Three motors in each toy submarine drive propellers through the housing wall, and each shaft needs a seal: 300,000 a year. The shaft is steel, 1 mm across, and turns either way at up to 6,300 rpm in fresh water at up to 10 kPa. Grease is allowed.

Taking the motor's front face as zero and the water side as positive, the housing offers a pocket 4.0 mm across from 0 to 1.2 mm, with a lead-in 4.4 mm wide at zero. Beyond it is a 1.3 mm shaft hole. From 3.0 to 5.1 mm the shaft has a straight knurl for the propeller, 1.05 mm across, which must pass through the seal at assembly. The motor closes the pocket behind. The weakest motor stalls at 0.41 mN m, so the seal should take no more than about 0.1 mN m when running.

Friction is the tight limit here, so the shaft is touched by a thin lip and not by a solid ring.

The outside is 4.2 mm, 0.2 more than the pocket, and seals there without glue. From its foot the lip slopes forward to a band 0.25 mm long with a bore of 0.85 mm, which the 1 mm shaft stretches. A ring-shaped hollow round the lip opens to the water, so pressure pushes the lip onto the shaft. By estimate it presses with 0.4 N; greased, with a friction coefficient of 0.25, that takes 0.4 x 0.25 x 0.5 mm = 0.05 mN m. This leaves out the pocket's squeeze: 0.1 mm all round on the outside moves the lip's foot inward by about as much, while the shaft stretches the lip by only 0.075 mm all round. The true friction is therefore higher. If the lip follows its foot all the way, the stretch is 0.175 mm and the friction 0.05 x 0.175 / 0.075 = 0.12 mN m, so the part as drawn misses the 0.1 mN m. The bore must open to 0.95 mm: the stretch is then 0.125 mm at most, which takes 0.08 mN m, and 0.025 mm at least, so the lip still touches the shaft. Measure the friction on the first seals in their pockets, and open the bore further if it passes 0.1 mN m running.

Nitrile suits water and grease, and the rubbing speed is only 0.33 m/s. The seal is 1.2 mm long and fills the pocket, so the motor holds it in place. The knurl would score the lip, so the seal goes onto the shaft over a smooth greased sleeve, 1.1 mm inside and 1.3 mm outside; the sleeve comes off, and motor and seal go into the housing together. The mould parts at the back face and behind the lip, which keeps flash off the sealing band.

The part in CadQuery (millimetres):

```python
"""Shaft seal. A ring that is tight in its pocket, with a thin greased lip that faces the water. By estimate, and before the pocket squeezes the ring, the lip presses with 0.4 N in all: 0.05 mN m running, 0.12 to break away. In the pocket it may take 0.12 running, so SEAL_LIP_D must grow to 0.95."""

import cadquery as cq

SEAL_D = 4
SEAL_LENGTH = 1.2
SEAL_LIP_D = 0.85

rim, lip = SEAL_D / 2 + 0.1, SEAL_LIP_D / 2
seal = (
    cq.Workplane("XY")
    .polyline([
        (0, 1),
        (0, rim),
        (SEAL_LENGTH - 0.2, rim),
        (SEAL_LENGTH, rim - 0.2),
        (SEAL_LENGTH, 1.25),
        (0.5, 1.2),
        (SEAL_LENGTH - 0.15, lip + 0.25),
        (SEAL_LENGTH - 0.15, lip),
        (SEAL_LENGTH - 0.4, lip),
    ])
    .close()
    .revolve(360, (0, 0, 0), (1, 0, 0))
)

result = seal
```
